- Four of these hold a wheel bearing to a car's knuckle; garages undo them years later.
- Datum: knuckle mounting face, positive toward the head.
- Bearing lug: tapped M12 x 1.5, from 0 to -12.5, with a 0.5 countersink.
- Knuckle: a plain hole, opening into a ball seat of R12 centred at +35.7.
- Behind the lug, the tips of the turning wheel bolts sweep past at -21.
- Key: M12 triple-square, from the head side.
- Tightened to about 100 N m. Cornering pulls up to 11.8 kN on one bolt, and the joint must stay closed.
- Salt spray.
- 800,000 a year.

At 100 N m the clamp is about 100 / (0.2 x 0.012) = 42 kN, over three times the 11.8 kN pull. On the thread's 88 mm² that is some 475 MPa, so class 10.9 has ample reserve. The steel is 23MnB4, quenched and tempered.

The shank is 38 mm long from the foot of the ball seat. It passes right through the lug and engages 11.5 mm of full thread, while its tip stays 8 mm from the wheel bolts.

At this volume the bolt is cold headed and the thread rolled. The 11 mm neck keeps the wire's size, which is also the blank size for rolling M12 x 1.5. The head is 22 mm across, with an R12 seat and 0.8 mm radius beneath it. The twelve-point socket is 4.5 mm deep, leaving 3.7 mm between its points and the seat. Zinc flake protects against salt without acid plating, which could embrittle steel this hard.

The part in CadQuery (millimetres):

```python
"""Bolt, head up; z = 0 is the foot of the ball seat, at +25 from the knuckle's mounting face."""

from math import asin, cos, radians, sin, sqrt
import cadquery as cq

EDGE = 0.5  # height of the cone between neck and thread
BOLT_D, NECK_D, NECK_L = 12, 11, 3
BOLT_L, BALL_SEAT_R = 38, 12  # for a knuckle 25 thick
HEAD_D, HEAD_RIM, CROWN_D, CROWN_H = 22, 2.5, 15, 1
BALL_SEAT_H = sqrt(BALL_SEAT_R ** 2 - NECK_D ** 2 / 4) - sqrt(BALL_SEAT_R ** 2 - HEAD_D ** 2 / 4)
HEAD_H = BALL_SEAT_H + HEAD_RIM + CROWN_H
SOCKET_D, SOCKET_DEPTH, SOCKET_MOUTH, SOCKET_FLAT = 12, 4.5, 12.8, 4
SOCKET_CORE = SOCKET_D * cos(radians(45)) / cos(radians(30))

SOCKET_PROFILE = [
    (SOCKET_MOUTH / 2, HEAD_H), (SOCKET_CORE / 2 - 0.1, HEAD_H - 1), (SOCKET_CORE / 2 - 0.1, HEAD_H - SOCKET_DEPTH),
    (SOCKET_FLAT / 2, HEAD_H - SOCKET_DEPTH - 1), (0, HEAD_H - SOCKET_DEPTH - 1)]


def bolt_section():
    """A low, crowned head with a ball seat, on a shank whose neck stays at the size of the wire."""
    ball_z = sqrt(BALL_SEAT_R ** 2 - NECK_D ** 2 / 4)
    middle = (asin(NECK_D / 2 / BALL_SEAT_R) + asin(HEAD_D / 2 / BALL_SEAT_R)) / 2
    outline = (
        cq.Workplane("XY")
        .polyline([
            (HEAD_D / 2, BALL_SEAT_H), (HEAD_D / 2, HEAD_H - CROWN_H), (CROWN_D / 2, HEAD_H), (0, HEAD_H), (0, -BOLT_L),
            (BOLT_D / 2 - 1, -BOLT_L), (BOLT_D / 2, 1 - BOLT_L), (BOLT_D / 2, -NECK_L - EDGE), (NECK_D / 2, -NECK_L), (NECK_D / 2, 0)])
        .threePointArc(
            (BALL_SEAT_R * sin(middle), ball_z - BALL_SEAT_R * cos(middle)),
            (HEAD_D / 2, BALL_SEAT_H))
        .wire()
        .val()
    )
    return (
        cq.Sketch()
        .face(outline)
        .vertices(">X")
        .fillet(0.8)
        .reset()
        .vertices(cq.selectors.NearestToPointSelector((NECK_D / 2, 0, 0)))
        .fillet(0.8)
        .reset()
    )


bolt = cq.Workplane("XZ").placeSketch(bolt_section()).revolve(360, (0, 0, 0), (0, 1, 0))

square = cq.Workplane("XY", origin=(0, 0, HEAD_H)).polygon(4, SOCKET_D).extrude(-SOCKET_DEPTH)
for angle in (0, 30, 60):
    bolt = bolt.cut(square.rotate((0, 0, 0), (0, 0, 1), angle))

socket_core = (
    cq.Workplane("XZ")
    .polyline([(0, HEAD_H), *SOCKET_PROFILE])
    .close()
    .revolve(360, (0, 0, 0), (0, 1, 0))
)
bolt = bolt.cut(socket_core)

result = bolt
```
